- The last wiping edge of a floor scrubber's squeegee. It holds back the water that a vacuum then lifts.
- Datum: the floor, and the centre of a curved steel backing with an outer radius of 818 mm.
- The backing spans 39.2 degrees each side of the middle and stands from 28 to 101 mm above the floor.
- A steel band clamps the blade between 38 and 88 mm, with M6 screws at 62 mm height, at 0, ±18.4 and ±36.5 degrees.
- Guide rollers reach 535 mm to each side. The blade must stay inside that.
- In work it is pressed down by about 5 mm, so that its edge trails.
- Wears on concrete; 400 a year, plus spares.

A worn blade is thrown away, so it should be a plain strip. I cut it flat from 4.5 mm natural rubber with a steel-rule die, and the clamp bends it to the curve. Natural rubber is supple and stands up to rubbing on wet concrete.

It is 99 mm high, so it covers nearly all of the backing. The lowest 28 mm hang free of the steel. When the squeegee is pressed down, the edge trails away from the backing, so the blade bends from the band's lower edge, 38 mm up.

Flat, it is about 1,125 mm long. That carries it just over 1 mm past each end of the steel, and while it hangs straight its tips lie 521 mm from the middle, 14 mm inside the rollers.

The bent blade needs that room. Pressed down by 5 mm, the 38 mm below the band stand 33 mm high, and the edge swings outward by up to √(38² − 33²) = 19 mm. At the tips 12 mm of that goes sideways, so they reach up to 533 mm, 2 mm inside the rollers. A blade 18 mm longer at each end would also clear them while it hangs straight, but its bent tips would reach 547 mm, 12 mm outside.

Five 6.6 mm holes match the screws. Their pattern is the same from both ends, so a worn blade can be turned round to use the other corner of its lower edge. It can't be turned upside down, because the holes lie above mid-height.

The model, in build123d:

```python
"""Rear blade, drawn as the clamp bends it. z = 0 is the floor; the centre of the curve lies at x = 0, y = 640, and +y points to the rear."""

import math
from build123d import *

UP = (0, 0, 1)


def at(point, way=UP, x=None):
    """A place whose z axis points along way."""
    return Location(Plane(point, x_dir=x, z_dir=way))


def polar(radius, degrees, centre=(0, 0)):
    return centre[0] + radius * math.cos(math.radians(degrees)), centre[1] + radius * math.sin(math.radians(degrees))


def rect(u0, u1, v0, v1, radius=0):
    return [(u0, v0, radius), (u1, v0, radius), (u1, v1, radius), (u0, v1, radius)]


def contour(corners, inset=0):
    """A closed wire through corners (u, v, radius), with each side moved inward by inset (one number, or one a side)."""
    count = len(corners)
    points = [Vector(*c[:2]) for c in corners]
    hand = math.copysign(1, sum(points[k - 1].cross(points[k]).Z for k in range(count)))
    insets = inset if isinstance(inset, list) else [inset] * count
    ways = [(points[(k + 1) % count] - points[k]).normalized() for k in range(count)]
    turns = []
    for k, corner in enumerate(corners):
        into, out, before, after = ways[k - 1], ways[k], insets[k - 1], insets[k]
        sine = into.cross(out).Z
        tip = points[k] + (out * before - into * after) * (hand / sine)
        radius = corner[2] if len(corner) > 2 else 0
        radius = radius and max(radius - math.copysign(1, sine * hand) * (before + after) / 2, 0)
        half = math.atan2(abs(sine), into.dot(out)) / 2
        reach = radius * math.tan(half)
        turns.append((tip - into * reach, tip + (out - into).normalized() * radius * (1 / math.cos(half) - 1), tip + out * reach, radius))
    edges = []
    for (start, middle, end, radius), following in zip(turns, turns[1:] + turns[:1]):
        if radius:
            edges.append(Edge.make_three_point_arc(start, middle, end))
        if (following[0] - end).length > 1e-6:
            edges.append(Edge.make_line(end, following[0]))
    return Wire(edges)


def drill(places, diameter, reach=20):
    with Locations(*places):
        Cylinder(diameter / 2, 2 * reach, mode=Mode.SUBTRACT)


CLEAR = {3: 3.4, 4: 4.5, 5: 5.5, 6: 6.6, 8: 9, 10: 11, 12: 13.5}
TAPPED_T = 10
REAR_ARC = ((0, 640), 812, 39.2)
SQUEEGEE_TOP = 91
STRIP_T = 6
REAR_BLADE_T = 4.5
BLADE_SCREW_Z = 62
BLADE_ANGLES = (-0.93, -0.47, 0, 0.47, 0.93)  # of the half angle
CARRIER_Z = SQUEEGEE_TOP + TAPPED_T


def arc_places(arc, outward):
    """Where the screws of a blade stand on the outside of its steel strip."""
    centre, radius, half = arc
    return [at((*polar(radius + outward * STRIP_T, 90 - half * share, centre), BLADE_SCREW_Z), (*polar(outward, 90 - half * share), 0), UP) for share in BLADE_ANGLES]


def arc_strip(arc, outward, inner, thickness, low, high, hole, more=0):
    centre, radius, half = arc
    r0, r1 = sorted(radius + outward * r for r in (inner, inner + thickness))
    section = Plane((*centre, 0), x_dir=(*polar(1, 90 - half - more), 0), z_dir=(*polar(1, -half - more), 0))
    revolve(section * Face(contour(rect(r0, r1, low, high))), Axis((*centre, 0), UP), 2 * (half + more))
    drill(arc_places(arc, outward), hole)


with BuildPart() as blade:
    arc_strip(REAR_ARC, 1, STRIP_T, REAR_BLADE_T, 0, CARRIER_Z - 2, CLEAR[6], 0.1)  # no longer, as the tips swing outward in work

result = blade.part
```
